Design the foot that anchors the long side of a welded machine base to a workshop floor with one M20 anchor. The base's side wall is 150 mm high and vertical, with an 8 mm outside bend radius where it meets the floor, and a fork opening in it begins 75 mm to one side of the foot's centre. The installer drills the floor through the foot with a hammer drill held upright beside the wall. When the machine stops hard, one foot may be pulled up with 2 kN. Each base has four, which makes 480 a year.

A flat plate on the floor is enough: the anchor's preload then presses it straight down and doesn't bend it. It is laser-cut from 15 mm S235, tumbled to break its edges, and welded to the wall.

The thickness lifts the upper weld above the wall's 8 mm bend, onto flat steel. At 90 mm wide, the tab stays 30 mm clear of the fork opening. It is 110 mm long, with its 22 mm hole 72 mm from the wall, so that the drill's body can stand upright beside it.

Pulled up with 2 kN, the root sees 2,000 x 72 / (90 x 15² / 6) = 43 MPa, which is low for S235. The two outer corners have a 20 mm radius, because people walk past them.

CAD program (build123d, mm):

```python
"""Side tab."""

from build123d import *

CLEAR = {3: 3.2, 5: 5.5, 6: 6.6, 8: 9, 12: 13.5, 16: 17.5, 20: 22}
TAB_W, TAB_T, TAB_R, TAB_HOLE_IN = 90, 15, 20, 38
SIDE_TAB_L = 110


def holes(points, diameter):
    """Through holes along z in the piece that is being built."""
    with Locations(*points):
        Hole(diameter / 2)


length = SIDE_TAB_L

with BuildPart() as tab:
    with BuildSketch() as outline:
        Rectangle(TAB_W, length, align=(Align.CENTER, Align.MIN))
        fillet(outline.vertices().group_by(Axis.Y)[-1], TAB_R)
    extrude(amount=TAB_T)
    holes([(0, length - TAB_HOLE_IN)], CLEAR[20])

result = tab.part
```
